- Joins a robot's upper arm to its forearm, and houses the drives of both joints.
- Datum: elbow axis (J3) at the middle plane; x along it toward the upper arm, −y toward the hand, z square to both.
- J3: a 93 mm motor adapter bears at x 41, with eight M5 on an 82 circle. A 60 mm square motor runs back to x −59. The upper arm's rim, 154 across, turns at x 66.5.
- J4: axis along y at z 120. Its reducer bears at y −50: pilot 44, eight M4 on 54. Its 40 mm square motor stands behind it, 39 mm nearer to J3, with a belt to adjust.
- A 16 mm cable loom rolls round J3; a 10 mm loom leaves through J4.
- J3 stop: a 25 mm buffer, 91 mm from J3, pushes with about 5.5 kN.
- Peak torques: J3 82 N m, J4 43 N m.
- 300 a year, dry rooms.

Two drives at right angles, a belt and two looms call for a box with a drum on its side. I cast it as one piece in A356, in sand with one core, and mill it from five sides.

The drum is 150 mm across, like a short tube round J3. The box beside it has 5.5 mm side walls. The walls that carry reducers or lids are thicker: 9.5 mm at J3, 10 mm at J4 and at the front, 9 mm at the rear.

The J3 drive goes in through its seat, and three openings give access to the rest. The rear one, 94 × 120, takes the J4 motor, the front one, 69 × 105, shows the belt, and a 112 mm hole in the drum's end reaches the J3 motor. Round part of the J3 seat a trough 20 mm wide is milled for the 16 mm loom.

A solid lug grows from the drum to 97 mm from J3, and so meets the buffer at 91 mm when the arm folds. When the arm stretches, the box's sloping wall behind the drum meets the buffer instead, and takes its push.

CAD program (build123d, mm):

```python
"""Elbow housing."""

import math
from functools import cache
from typing import NamedTuple
from build123d import *

ELBOW_OFFSET = 120
DRAFT = 1.2  # degrees
STOCK = 2.5  # on machined faces of castings
LEAD_IN = 0.5
PILOT_PLAY = 0.03  # seats are bored this much over the pilots of bought units; between made pieces it comes off the shaft
SHEET = 2
PITCH = {3: 0.5, 4: 0.7, 5: 0.8, 6: 1, 8: 1.25, 10: 1.5}
CLEAR = {3: 3.4, 4: 4.5, 5: 5.5, 6: 6.6, 8: 9, 10: 11}
DRILL_POINT = 140
WAYS = {"+X": Vector(1, 0, 0), "-X": Vector(-1, 0, 0), "+Y": Vector(0, 1, 0), "-Y": Vector(0, -1, 0), "+Z": Vector(0, 0, 1), "-Z": Vector(0, 0, -1)}


class CupGear(NamedTuple):
    """Cup-type strain wave unit. z = 0 is the back of its flange, the output faces +z."""
    size: int
    ratio: int
    flange: int
    flange_h: float
    body: int
    length: int
    out: int
    out_h: float
    pilot: int
    pilot_h: float
    cup: int
    circle: float
    count: int
    screw: int
    out_circle: float
    out_count: int
    out_screw: int
    out_depth: float
    o_ring: tuple
    grams: tuple  # circular spline, flexspline, wave generator


class HollowGear(NamedTuple):
    """Hollow-shaft strain wave unit. z = 0 is its fixed face, the output ring faces +z."""
    size: int
    ratio: int
    fixed: int
    fixed_h: int
    out: int
    length: int
    pilot: int
    cup: int
    shaft: int
    bore: int
    reach: int
    circle: int
    count: int
    screw: int
    depth: float
    out_circle: int
    out_count: int
    out_screw: int
    spigot_h: int  # on the output, of the pilot's diameter
    grams: tuple


G3 = CupGear(20, 100, 93, 9, 72, 33, 52, 5, 58, 4, 51, 82, 8, 5, 32, 8, 6, 10, (64, 1.5), (630, 210, 140))
G4 = HollowGear(17, 50, 63, 14, 80, 32, 44, 43, 25, 19, 27, 54, 8, 4, 8, 72, 8, 4, 0, (420, 390, 190))  # high-torque series: 21 N m rated, 44 peak


class Pulley(NamedTuple):
    """z = 0 is the end of its hub."""
    pitch: int
    teeth: int
    bore: int
    key: int
    hub: int
    hub_h: float
    track: float
    flange: int
    set_screw: int
    set_length: int
    grams: int
    sink: tuple = ()  # a counterbore for an end screw: diameter, depth


def belt_centres(length, small, big):
    free, step = length - small.pitch * (small.teeth + big.teeth) / 2, small.pitch * (big.teeth - small.teeth) / (2 * math.pi)
    return (free + math.sqrt(free ** 2 - 8 * step ** 2)) / 4


P1_MOTOR, P1_INPUT = Pulley(5, 24, 14, 5, 28, 7, 11, 42, 4, 5, 40), Pulley(5, 36, 45, 0, 58, 8, 13, 0, 4, 6, 48)
P_SMALL, P4_INPUT = Pulley(3, 25, 8, 3, 20, 5.5, 7, 28, 3, 5, 12), Pulley(3, 40, 25, 0, 36, 6, 9, 0, 3, 6, 22)
P5_INPUT = Pulley(3, 25, 8, 2, 14, 3, 7, 28, 0, 0, 8, (13, 3))
BELTS = {"J1": (260, P1_MOTOR, P1_INPUT), "J4": (177, P_SMALL, P4_INPUT), "J5": (357, P_SMALL, P5_INPUT)}
J1_CENTRES, J4_CENTRES, J5_CENTRES = (belt_centres(*sizes) for sizes in BELTS.values())


class Coupling(NamedTuple):
    """A harness socket and its plug: thickness, width and length of each part."""
    socket: tuple
    nose: tuple
    plug: tuple
    screws: tuple  # their pitch, and how far from the socket's back


FORE_COUPLING = Coupling((14, 22, 20), (10, 18, 6), (13, 20, 10), (12, 6))
ZERO_PIN = 6  # reamed across each joint
BOSS_PAD, BOSS_SPOT = 15, 16  # cast bosses for clips and earth studs, and their spot faces
SEAM_X = 65
TROUGH_WALL, TROUGH_STOCK = 5, 2
J3_STOP_R = 91
J3_PIN = (62, 230)  # radius and angle about J3, which stands at 90 degrees when the pin goes in
ELBOW_LEFT, ELBOW_RIGHT, ELBOW_FRONT, ELBOW_TOP, J4_FACE = -70, 63, 188, 105, -50
DRUM_LEFT = ELBOW_LEFT - 2
ELBOW_BACK, ELBOW_WALL, ELBOW_EDGE, DRUM_D = 40, 5.5, 11, 150
LID_W, LID_Y, LID_SCREWS = 89, (-31, 94), (39, -25, 88)
ZERO_Y = -38
ZERO_SCREWS = 51
REAR_LID, REAR_Z = (108, 134), 113
SIDE_CIRCLE = 126
LID_OPENING, REAR_OPENING, SIDE_OPENING = (69, 105), (94, 120), 112
J3_BACK, J3_ADAPTER = 57, 16
J3_SEAT = J3_BACK - J3_ADAPTER
J3_WELL_D, J3_WALL_X, J3_WINDOW = 138, 31.5, 64
J3_TROUGH, J3_TROUGH_X, J3_CLIP = (50, 70, -72, 47), -2.5, (43, 180)
J4_WALL = 10
J4_FACE_FROM, J4_SWEEP_D, J4_STOP_R, J4_STOP_PIN = 56, 148, 37, (8, 28, 9.5)  # the pin: diameter, length, how far it stands out
J4_PIN_AT = (-34, 40)  # from the J4 axis
COUPLING_Y, COUPLING_Z = -10, (135, 161)  # where the forearm's loom is unplugged
ELBOW_CLIP_AT, ELBOW_EARTH = (52, 135), (-38, -35, 126)
SMALL_POSTS = [(x, y) for x in (-25, 25) for y in (-13, 13)]


def level(axis, at):
    """The sketch plane across an axis. Its coordinates are (y, z), (x, z) or (x, y)."""
    return {"X": Plane.YZ.offset(at), "Y": Plane.XZ.offset(-at), "Z": Plane.XY.offset(at)}[axis[-1]]


def on(axis, at, points):
    return [level(axis, at).from_local_coords((*p, 0)) for p in points]


def polar(radius, degrees, centre=(0, 0)):
    return (centre[0] + radius * math.cos(math.radians(degrees)), centre[1] + radius * math.sin(math.radians(degrees)))


def ring(diameter, count, start=None, centre=(0, 0)):
    start = 180 / count if start is None else start
    return [polar(diameter / 2, start + k * 360 / count, centre) for k in range(count)]


def grid(width, height, centre=(0, 0)):
    return [(centre[0] + i * width / 2, centre[1] + j * height / 2) for i, j in ((-1, -1), (1, -1), (1, 1), (-1, 1))]


def outline(corners):
    """A polygon; a third number rounds that corner."""
    with BuildSketch() as sketch:
        Polygon(*[c[:2] for c in corners], align=None)
        for corner in corners:
            if len(corner) > 2 and corner[2]:
                fillet(sketch.vertices().sort_by_distance((*corner[:2], 0))[0], corner[2])
    return sketch.sketch


def oblong(width, height, centre=(0, 0), radius=0):
    return outline([(*c, radius) for c in grid(width, height, centre)])


def discs(diameter, *centres):
    with BuildSketch() as sketch:
        with Locations(*(centres or [(0, 0)])):
            Circle(diameter / 2)
    return sketch.sketch


def sector(inner, outer, start, end, centre=(0, 0)):
    fan = [polar(2 * outer, start + (end - start) * k / 4, centre) for k in range(5)]
    return (discs(2 * outer, centre) - discs(2 * inner, centre)) & outline([centre, *fan])


def arc_slot(inner, outer, start, end, centre=(0, 0), inset=0):
    with BuildSketch() as sketch:
        with BuildLine(mode=Mode.PRIVATE):
            middle = CenterArc(centre, (inner + outer) / 2, start, end - start)
        SlotArc(middle, outer - inner - 2 * inset)
    return sketch.sketch


def prism(axis, start, end, sketch, mode=Mode.ADD, taper=0):
    return extrude(level(axis, start) * sketch, amount=abs(end - start), dir=WAYS[("+" if end > start else "-") + axis], taper=taper, mode=mode)


def spin(axis, corners, centre=(0, 0), mode=Mode.ADD):
    """Revolves corners (radius, place along the axis) about an axis through centre."""
    origin, along = on(axis, 0, [centre])[0], WAYS["+" + axis]
    radial = Vector(0, 0, -1) if axis != "Z" else Vector(-1, 0, 0)
    return revolve(Plane(origin, radial, radial.cross(along)) * outline(corners), Axis(origin, along), mode=mode)


def seat(axis, face, floor, diameter, centre=(0, 0)):
    """Cuts a round seat with its lead-in."""
    r, inward = diameter / 2, math.copysign(LEAD_IN, floor - face)
    spin(axis, [(0, face), (r + LEAD_IN, face), (r, face + inward), (r, floor), (0, floor)], centre, Mode.SUBTRACT)


def facing(way, at, x_dir=None):
    """The place of a round part whose own z points this way."""
    return Plane(at, x_dir or ((0, 1, 0) if way[1] == "X" else (1, 0, 0)), WAYS[way]).location


class Holes(NamedTuple):
    """kind: tap, drill, ream or spot (flat bottom). way: the side that they open to. sink: a counterbore's diameter and depth."""
    kind: str
    d: float
    way: str
    points: list
    depth: float
    through: bool = False
    sink: tuple = ()

    @property
    def core(self):
        return round(self.d - PITCH[self.d], 2) if self.kind == "tap" else self.d

    @property
    def drilled(self):
        return self.depth + (3 * PITCH[self.d] if self.kind == "tap" and not self.through else 0)


def holes(kind, d, way, at, points, depth, through=False, sink=()):
    return Holes(kind, d, way, on(way, at, points), depth, through, sink)


def hole_shape(h):
    corners = [(0, 0), (h.sink[0] / 2, 0), (h.sink[0] / 2, -h.sink[1]), (h.d / 2, -h.sink[1])] if h.sink else [(0, 0), (h.d / 2, 0)]
    corners.append((h.d / 2, -h.depth))
    if h.drilled > h.depth:
        corners += [(h.core / 2, -h.depth), (h.core / 2, -h.drilled)]
    point = 0 if h.through or h.kind == "spot" else h.core / 2 / math.tan(math.radians(DRILL_POINT / 2))
    with BuildPart() as tool:
        spin("Z", [*corners, (0, -h.drilled - point)])
    return tool.part


def drill(table):
    for h in table:
        shape = hole_shape(h)
        add([facing(h.way, p) * shape for p in h.points], mode=Mode.SUBTRACT)


J4_AT = (0, ELBOW_OFFSET)
J4_MOTOR_AT = (0, ELBOW_OFFSET - J4_CENTRES)
J4_POST_AT = [(x, z + J4_MOTOR_AT[1]) for x, z in SMALL_POSTS]
J4_INNER = J4_FACE + J4_WALL
J3_FLOOR = J3_SEAT + STOCK + 1
J3_CLIP_AT, J4_STOP_AT = polar(*J3_CLIP), (0, ELBOW_OFFSET + J4_STOP_R)
J4_STOP_END = J4_FACE + J4_STOP_PIN[1] - J4_STOP_PIN[2]
LID_SCREW_AT = [(x, y) for x in (-LID_SCREWS[0], LID_SCREWS[0]) for y in LID_SCREWS[1:]]
ZERO_SCREW_AT = ring(ZERO_SCREWS, 2, 0, (0, ZERO_Y))
REAR_SCREW_AT = grid(REAR_LID[0] - 11, REAR_LID[1] - 11, (0, REAR_Z))
COUPLING_SCREW_AT = [p for z in COUPLING_Z for p in ring(FORE_COUPLING.screws[0], 2, 90, (COUPLING_Y + FORE_COUPLING.screws[1], z))]
ELBOW_HOLES = [
    holes("tap", G3.screw, "+X", J3_SEAT, ring(G3.circle, G3.count), J3_SEAT - J3_WALL_X, True),
    holes("tap", 4, "+X", J3_SEAT, [J3_CLIP_AT], J3_SEAT - J3_WALL_X, True),
    holes("ream", ZERO_PIN, "+X", SEAM_X, [polar(*J3_PIN)], 10),
    holes("tap", 4, "-X", DRUM_LEFT, ring(SIDE_CIRCLE, 6), 10, True),
    holes("drill", CLEAR[3], "-X", ELBOW_LEFT, COUPLING_SCREW_AT, ELBOW_WALL, True),
    holes("drill", CLEAR[4], "-X", ELBOW_LEFT, [ELBOW_CLIP_AT], ELBOW_WALL, True),
    holes("drill", CLEAR[G4.screw], "-Y", J4_FACE, ring(G4.circle, G4.count, centre=J4_AT), J4_WALL, True),
    holes("tap", 3, "-Y", J4_FACE, J4_POST_AT, J4_WALL, True),
    holes("ream", J4_STOP_PIN[0], "-Y", J4_FACE, [J4_STOP_AT], J4_STOP_END - J4_FACE, True),
    holes("ream", ZERO_PIN, "-Y", J4_FACE, [(J4_PIN_AT[0], J4_PIN_AT[1] + ELBOW_OFFSET)], 7),
    holes("tap", 4, "-Y", J4_FACE, [ELBOW_EARTH[::2]], ELBOW_EARTH[1] - J4_FACE, True),
    holes("spot", BOSS_SPOT, "+Y", ELBOW_EARTH[1] + STOCK, [ELBOW_EARTH[::2]], STOCK),
    holes("spot", 12, "+Y", J4_INNER + STOCK, J4_POST_AT, STOCK),
    holes("tap", 4, "+Y", ELBOW_TOP, REAR_SCREW_AT, 8),
    holes("tap", 4, "+Z", ELBOW_FRONT - SHEET, LID_SCREW_AT, 8, True),
    holes("tap", 3, "+Z", ELBOW_FRONT, ZERO_SCREW_AT, 6),
]


def elbow_lid_outline(gap=0.0):
    return oblong(LID_W + 2 * gap, LID_Y[1] - LID_Y[0] + 2 * gap, (0, sum(LID_Y) / 2), 5.5 + gap)


def j4_face_outline():
    return oblong(160, 150, (0, J4_FACE_FROM + 75)) + discs(J4_SWEEP_D, J4_AT)


@cache
def elbow_outside():
    front, top, face, r = ELBOW_FRONT + STOCK + 0.5, ELBOW_TOP + STOCK + 0.5, J4_FACE - STOCK - 0.5, DRUM_D / 2
    side = outline([(face, 20), (face, front), (top, front), (top, ELBOW_BACK, 8), (66, 4), (0, 4)])
    with BuildPart() as part:
        prism("X", 0, ELBOW_RIGHT, side, taper=DRAFT)
        prism("X", 0, ELBOW_LEFT, side, taper=DRAFT)
        ends = part.faces().filter_by(Plane.YZ).edges()
        fillet(ends.group_by(Axis.Z)[-1], ELBOW_EDGE)
        ends = part.faces().filter_by(Plane.YZ).edges()
        fillet([e for e in ends if e.center().Y > 70], 6)
        spin("X", [(0, DRUM_LEFT - STOCK), (r - 0.5, DRUM_LEFT - STOCK), (r + 1.2, 0), (r - 0.3, SEAM_X + STOCK), (0, SEAM_X + STOCK)])
        lug = outline([(-r + 8, -14), (-J3_STOP_R - 6, -8, 3), (-J3_STOP_R - 6, 5, 3), (-r + 8, 16)])  # meets the J3 buffer
        prism("X", 0, ELBOW_RIGHT - 1, lug, taper=DRAFT)
        prism("X", 0, -8, lug, taper=DRAFT)
    return part.part


@cache
def elbow_room():
    left, right, r = ELBOW_LEFT + ELBOW_WALL, ELBOW_RIGHT - ELBOW_WALL, DRUM_D / 2 - ELBOW_WALL
    front, top, face = ELBOW_FRONT - 10, ELBOW_TOP - 9, J4_INNER + STOCK
    with BuildPart() as part:
        prism("X", left, right, outline([(face, 20), (face, front, 4), (top, front, 4), (top, ELBOW_BACK + 2, 6), (58, 6), (0, 6)]))
        fillet(part.faces().filter_by(Plane.YZ).edges(), 3)
        prism("X", DRUM_LEFT + 10, J3_WALL_X, discs(2 * r) - outline([(face, 46), (-75, 28), (-75, 80), (face, 80)]))
        prism("X", J3_WALL_X, SEAM_X, discs(DRUM_D), Mode.SUBTRACT)  # the cup round the J3 reducer
        prism("X", J3_WALL_X, J3_FLOOR, oblong(J3_WINDOW - 2 * STOCK, J3_WINDOW - 2 * STOCK, radius=8))
        spin("X", [(0, J3_FLOOR), (J3_WELL_D / 2, J3_FLOOR, 3), (J3_WELL_D / 2, SEAM_X + 8), (0, SEAM_X + 8)])
        prism("X", J3_FLOOR, SEAM_X + STOCK, Rot(0, 0, J3_PIN[1]) * oblong(30, 14, (J3_PIN[0] + 8, 0), 6), Mode.SUBTRACT)  # boss of the zero pin
        inner, outer, start, end = J3_TROUGH
        prism("X", J3_TROUGH_X - TROUGH_WALL, J3_WALL_X, sector(inner - TROUGH_WALL, outer + TROUGH_WALL, start, end - 3), Mode.SUBTRACT)
        prism("X", J3_TROUGH_X + TROUGH_STOCK, SEAM_X, arc_slot(*J3_TROUGH, inset=TROUGH_STOCK))
        prism("Y", face, J4_STOP_END, oblong(20, 30, (0, J4_STOP_AT[1] + 9), 6), Mode.SUBTRACT)  # bosses of the J4 stop pin and the earth stud
        prism("Y", face, ELBOW_EARTH[1] + STOCK, discs(BOSS_PAD, ELBOW_EARTH[::2]), Mode.SUBTRACT)
        prism("X", left - 3, DRUM_LEFT + 10, discs(SIDE_CIRCLE + 12), Mode.SUBTRACT)
        prism("X", DRUM_LEFT - 8, DRUM_LEFT + 12, discs(SIDE_OPENING))
        prism("Z", front - 5, ELBOW_FRONT + 8, oblong(*LID_OPENING, (0, sum(LID_Y) / 2), 8))
        prism("Y", top - 5, ELBOW_TOP + 8, oblong(*REAR_OPENING, (0, REAR_Z), 14))
        prism("Y", top - 6, top + 1, discs(16, *REAR_SCREW_AT) - oblong(*REAR_OPENING, (0, REAR_Z), 14), Mode.SUBTRACT)
        prism("Y", face + 1, J4_FACE - 8, discs(G4.pilot - 2 * STOCK, J4_AT))
    return part.part


with BuildPart() as part:
    add(elbow_outside())
    add(elbow_room(), mode=Mode.SUBTRACT)
    # J3: both rims, the adapter's seat, the motor's window and the loom's trough
    prism("X", SEAM_X, SEAM_X + 5, discs(DRUM_D + 4), Mode.SUBTRACT)
    prism("X", DRUM_LEFT, DRUM_LEFT - 5, discs(DRUM_D + 4), Mode.SUBTRACT)
    seat("X", J3_FLOOR, J3_SEAT, G3.flange)
    prism("X", J3_WALL_X, J3_SEAT, oblong(J3_WINDOW, J3_WINDOW, radius=10), Mode.SUBTRACT)
    prism("X", J3_TROUGH_X, SEAM_X, arc_slot(*J3_TROUGH), Mode.SUBTRACT)
    # J4: the face, the pilot and the seat of the screws
    prism("Y", J4_FACE, J4_FACE - 20, j4_face_outline(), Mode.SUBTRACT)
    prism("Y", J4_INNER, J4_INNER + 5, discs(G4.fixed - 1.5, J4_AT), Mode.SUBTRACT)
    seat("Y", J4_FACE, J4_INNER, G4.pilot + PILOT_PLAY, J4_AT)
    # faces of the lids
    prism("Y", ELBOW_TOP, ELBOW_TOP + 5, oblong(150, 200, (0, REAR_Z)), Mode.SUBTRACT)
    prism("Z", ELBOW_FRONT, ELBOW_FRONT + 5, oblong(150, 200, (0, 30)), Mode.SUBTRACT)
    prism("Z", ELBOW_FRONT - SHEET, ELBOW_FRONT, elbow_lid_outline(0.6), Mode.SUBTRACT)
    drill(ELBOW_HOLES)

result = part.part
```
